A robot arm's hollow base is open underneath for wiring. This cover closes it against dust and splashes before the arm is bolted to its stand.

Datum: floor of the recess in the base's underside.

- Recess: Ø158, 4 mm deep, round a Ø130 opening.
- An O-ring, 135 bore and 1.5 cord, lies in a groove in the recess floor and must be squeezed flat all round.
- Eight M3 threads on Ø148, the first at 22.5°. Their button-head screws have heads 1.65 mm high.
- Cover and heads must stay inside the recess, since the foot stands on a flat plate.
- No load but the O-ring's pressure. IP54.
- 500 a year.

The recess leaves 4 mm for sheet and screw heads together. A 2 mm sheet and 1.65 mm heads take 3.65 mm, so 0.35 mm stays free above the stand. A 3 mm sheet would stand out.

The sheet is 5052, laser cut and tumbled. A flat disc needs no tool, and tumbling takes off the burr that could hold the sheet off the recess floor and ease the O-ring's squeeze. At Ø157 it has 0.5 mm of room all round in the recess.

Eight 3.4 mm holes match the threads. The screws are then 58 mm apart round the circle, close enough for thin sheet to press evenly on a 1.5 mm cord.

CAD program (build123d, mm):

```python
"""Base cover. The face at z = 2 lies on the recess floor; the screw heads bear on the face at z = 0."""

import math
from dataclasses import dataclass
from build123d import *

COVER_D = 157
COVER_T = 2
COVER_CIRCLE = 148
COVER_SCREWS = 8
METRIC = {2.5: (0.45, 2.9, 4.5, 5), 3: (0.5, 3.4, 5.5, 6), 4: (0.7, 4.5, 7, 8), 5: (0.8, 5.5, 8.5, 10), 6: (1, 6.6, 10, 11), 8: (1.25, 9, 13, 14)}
POINT = 0.3  # height of a drill's point over its diameter
FLIP = Rot(180, 0, 0)


def corners(profile):
    """(diameter, z), (diameter, z, chamfer) or (diameter, z, "R", radius) round a section, as (radius, z, radius of the arc that ends there)."""
    points, cut = [Vector(p[0] / 2, p[1]) for p in profile], []
    for k, (p, given) in enumerate(zip(points, profile)):
        back, on = [(q - p).normalized() for q in (points[k - 1], points[(k + 1) % len(points)])]
        arc = math.copysign(given[-1], on.cross(back).Z) if len(given) == 4 else 0
        cut += [(p + back * given[-1], 0), (p + on * given[-1], arc)] if len(given) > 2 else [(p, 0)]
    return [(p.X, p.Y, arc) for p, arc in cut]


def outline(points, plane):
    """A closed sketch through points; a third value is the radius of the arc that ends there, positive if it turns left."""
    with BuildSketch(plane) as sketch:
        with BuildLine():
            for a, b in zip([points[-1], *points], points):
                if any(b[2:]):
                    RadiusArc(a[:2], b[:2], -b[2])
                elif math.dist(a[:2], b[:2]) > 1e-6:
                    Line(a[:2], b[:2])
        make_face()
    return sketch.sketch


def section(profile, place=Location()):
    """The half section of a round piece, to be revolved about the z of that place."""
    return outline(corners(profile), Plane(place * Plane.XZ.location))


def sleeve(bore, d, start, end, edge=None):
    """The section of a plain ring."""
    more = (edge,) if edge else ()
    return [(bore, start, *more), (d, start, *more), (d, end, *more), (bore, end, *more)]


def around(circle, count, z, start=0.0, turn=Location()):
    """Places on a bolt circle."""
    return [Rot(0, 0, start + k * 360 / count) * Pos(circle / 2, 0, z) * turn for k in range(count)]


@dataclass
class Holes:
    """Like holes, each drilled along the -z of its place."""
    name: str
    places: list
    d: float
    depth: float  # at full diameter
    thread: float = 0  # tapped size
    pitch: float = 0
    thread_depth: float = 0
    head: tuple = ()  # counterbore: diameter, depth
    reamed: bool = False
    through: bool = False

    @property
    def drilled(self):
        """The drill's diameter and its depth at full diameter."""
        return (round(self.d - 0.2, 1), self.depth + 0.6) if self.reamed else (self.d, self.depth)

    def profile(self):
        steps = [self.head] if self.head else []
        steps += [(self.thread, self.thread_depth)] if self.thread else [(self.d, self.depth)]
        steps += [self.drilled] if (self.thread or self.reamed) and not self.through else []
        tops = [0] + [depth for _, depth in steps]
        walls = [point for (d, depth), top in zip(steps, tops) for point in ((d, -top), (d, -depth))]
        return [(0, 0), *walls, (0, -steps[-1][1] - POINT * steps[-1][0] * (not self.through))]


def cleared(name, places, size, depth, sunk=0):
    return Holes(name, places, METRIC[size][1], depth, head=(METRIC[size][3], sunk) if sunk else (), through=True)


def drill(*patterns):
    """Cuts the holes into the piece that is being built."""
    for holes in patterns:
        tool = Solid.revolve(section(holes.profile()).face(), 360, Axis.Z)
        add([place * tool for place in holes.places], mode=Mode.SUBTRACT)


def turned(profile, *holes):
    """A revolved piece with its holes."""
    with BuildPart() as piece:
        revolve(section(profile))
        drill(*holes)
    return piece.part


def cover_screws(z):
    return around(COVER_CIRCLE, COVER_SCREWS, z, 180 / COVER_SCREWS, FLIP)


result = turned(sleeve(0, COVER_D, 0, COVER_T), cleared('screws', cover_screws(0), 3, COVER_T))
```
